On a climate control's rotary knob, a bright ring surrounds a push cap that does not turn, and keeps it in. Heights are from the knob's top face, which is 26 mm across. The knob's bore narrows from 23.8 mm at the top to 23.6 mm at a ledge 6 mm down, which undercuts to 24.4 mm. Inside the bore, two opposite gaps 4.1 mm wide lie between cheeks, which begin 1.3 mm down. The cap is 19.3 mm across; its flange, 20.9 mm across and 1 mm thick, must stop 2.1 mm up, and the cap's top is then 4.5 mm up. It moves down 1 mm and is pressed up with about 2 N. A hand that grips only the ring must still turn the knob at 25 N mm. It is fitted once, from the front, 120,000 times a year.

The ring is moulded in PC-ABS and chrome plated. It sits on the knob's top, 25 mm across at its foot and 3.9 mm high, so the cap stands 0.6 mm above it.

Its 19.7 mm opening gives the cap 0.2 mm a side. Below, the bore widens to 21.2 mm, and the step between them holds the flange by 0.6 mm all round.

A spigot 1 mm deep centres the ring. Two snap arms, 4 mm wide and about 1.1 mm thick, reach down between the cheeks, and their barbs catch under the ledge by 0.35 mm. The cheeks also carry the turning force: 25 / (2 x 11.3) = 1.1 N on each arm.

Snapping in strains an arm by about 1.5 x 1.1 x 0.35 / 5.3² = 2 %. That is acceptable once for the plastic, but the plating may crack there, out of sight, and needs a test. Each barb takes a side core in the tool.

CAD program (FreeCAD, mm):

```python
"""Knob ring. z = 0 lies 13.5 mm below the knob's top face."""

import math

import FreeCAD as App
import Part
from FreeCAD import Vector

BARB = 0.35
SIDES = (1, -1)  # toward +y, toward -y
KNOB_R = 14.5
KNOB_TOP_R = 13
KNOB_H = 13.5
CATCH_Z, CATCH_W = 7.5, 4  # the ring's two snap arms
RING_BORE = 10.6
RING_SEAT = 11.8
RING_LIP = 15.6
RING_TOP = 17.4
CAP_R = 9.65
CROWN_R = 3

tip = CATCH_Z - 1.6
crown_start = Vector(0, KNOB_TOP_R - 0.7, RING_LIP)
crown_end = Vector(0, CAP_R + 0.5, RING_TOP)
chord = crown_end - crown_start
sag = CROWN_R - math.sqrt(CROWN_R**2 - (chord.Length / 2) ** 2)
outward = Vector(0, chord.z, -chord.y).normalize()
crown_mid = (crown_start + crown_end) * 0.5 + outward * sag
crown = Part.Arc(crown_start, crown_mid, crown_end).toShape()
outline = Part.makePolygon(
    [
        crown_end,
        Vector(0, CAP_R + 0.2, RING_TOP),
        Vector(0, CAP_R + 0.2, RING_LIP),
        Vector(0, RING_BORE, RING_LIP),
        Vector(0, RING_BORE + 0.1, tip),
        Vector(0, RING_SEAT - 0.1, tip),
        Vector(0, RING_SEAT + BARB, CATCH_Z - 0.5),
        Vector(0, RING_SEAT + BARB, CATCH_Z - 0.1),
        Vector(0, RING_SEAT - 0.03, CATCH_Z - 0.1),
        Vector(0, RING_SEAT + 0.05, KNOB_H),
        Vector(0, KNOB_TOP_R - 0.5, KNOB_H),
        crown_start,
    ]
)
profile = Part.Face(Part.Wire([crown] + outline.Edges))
ring = profile.revolve(Vector(0, 0, 0), Vector(0, 0, 1), 360)

skirt_top = KNOB_H - 1
arm_draft = skirt_top * math.tan(math.radians(1))
for s in SIDES:  # of the skirt, only a spigot and two snap arms stay
    waste = Part.makePolygon(
        [
            Vector(-KNOB_R, s * CATCH_W / 2, skirt_top),
            Vector(-KNOB_R, s * KNOB_R, skirt_top),
            Vector(-KNOB_R, s * KNOB_R, 0),
            Vector(-KNOB_R, s * (CATCH_W / 2 - arm_draft), 0),
            Vector(-KNOB_R, s * CATCH_W / 2, skirt_top),
        ]
    )
    ring = ring.cut(Part.Face(waste).extrude(Vector(2 * KNOB_R, 0, 0)))

result = ring
Part.show(result)
```
